All the electronics in a robot's sealed control box stand on this part, which must pass about half of their 45 W down through the box's 1.5 mm floor to a heat sink beneath; the box's walls shed the rest. Positions are in mm from the middle of the floor, which is 437 x 211 inside; cable sockets fill it left of x = -171. The part goes in from above, through an opening of 412 x 186 over the same middle. M5 screws from above clamp plate, floor and heat sink at (-125, -8), (-55, -8), (95, -8), (190, -20), (190, -80) and (8.5, 76). M4 screws hold three controllers at (20.5, 12), (133.5, 76), (147, 12), (197, 76), (26, -76) and (164, -28), and two rails at (-154, 46), (-8, 46), (-30, -46) and (4, -46); they reach 5 mm below the units. A circuit board needs M3 at x = -140 and -50, y = -80 and -20. The robot shakes on rough concrete; 200 a year.

Heat and threads settle this part. I use 5052 aluminium sheet, 6 mm thick: it conducts well, and the M4 screws find 5 mm of thread without touching the box's floor. With sheet under 5 mm they would reach it and hold the plate off the heat sink.

The laser cuts the outline of 372 x 180 mm, and the small holes are drilled and tapped. The left edge lies at x = -168, just clear of the sockets; the right edge at 204 still carries the outermost controller. The six clamping holes are plain, 5.5 mm, so that their screws pull plate, floor and heat sink together. All the other holes are tapped in the plate, so the electronics can be fitted and wired on the bench and then dropped in as one unit.

The surface stays bare and flat, since it lies on thermal paste and any coating would only add resistance.

The model, in build123d:

```python
"""Mounting plate."""

from build123d import *

CHASSIS_X0, CHASSIS_X1, CHASSIS_Y0, CHASSIS_Y1, CHASSIS_T = -168, 204, -90, 90, 6
CHASSIS_SCREWS = [(-125, -8), (-55, -8), (95, -8), (190, -20), (190, -80), (8.5, 76)]  # each between two fins
DIN_SCREW_INSET = 12
DIN_RAILS = {"switchgear": ((-81, 46), 170, {"fuse": 18, "contactor": 36, "second contactor": 36, "precharge": 17.5, "relay": 22.5, "terminals": 22, "control fuse": 6.2, "release fuse": 6.2}),
             "converters": ((-13, -46), 58, {"12 V": 35, "5 V": 17.5})}  # middle, length, its modules' widths
UNITS = {"wheel drive": (77, 44, 125, 92, 34), "drum drive": (172, 44, 62, 92, 30), "computer": (95, -52, 150, 76, 48)}  # x, y, length, width, height
UNIT_EAR = 12
BOARD_AT = (-95, -50)
BOARD_HOLES = [(x, y) for x in (-45, 45) for y in (-30, 30)]
CLEARANCE = {3: 3.4, 4: 4.5, 5: 5.5, 6: 6.6, 8: 9, 10: 11, 12: 13.5}


def shifted(points, x=0, y=0):
    return [(x + u, y + v) for u, v in points]


def unit_holes(name):
    length, width = UNITS[name][2:4]
    return [(s * (length - UNIT_EAR) / 2, s * (width / 2 - 14)) for s in (-1, 1)]


UNIT_SCREWS = [p for name, unit in UNITS.items() for p in shifted(unit_holes(name), *unit[:2])]
DIN_SCREWS = [(x + s * (length / 2 - DIN_SCREW_INSET), y) for (x, y), length, _ in DIN_RAILS.values() for s in (-1, 1)]
BOARD_SCREWS = shifted(BOARD_HOLES, *BOARD_AT)

with BuildPart() as plate:
    with BuildSketch():
        with Locations(((CHASSIS_X0 + CHASSIS_X1) / 2, (CHASSIS_Y0 + CHASSIS_Y1) / 2)):
            RectangleRounded(CHASSIS_X1 - CHASSIS_X0, CHASSIS_Y1 - CHASSIS_Y0, 6)
    extrude(amount=CHASSIS_T)
    for points, d in ((CHASSIS_SCREWS, CLEARANCE[5]), (UNIT_SCREWS + DIN_SCREWS, 4), (BOARD_SCREWS, 3)):
        with Locations(*points):
            Hole(d / 2)

result = plate.part
```
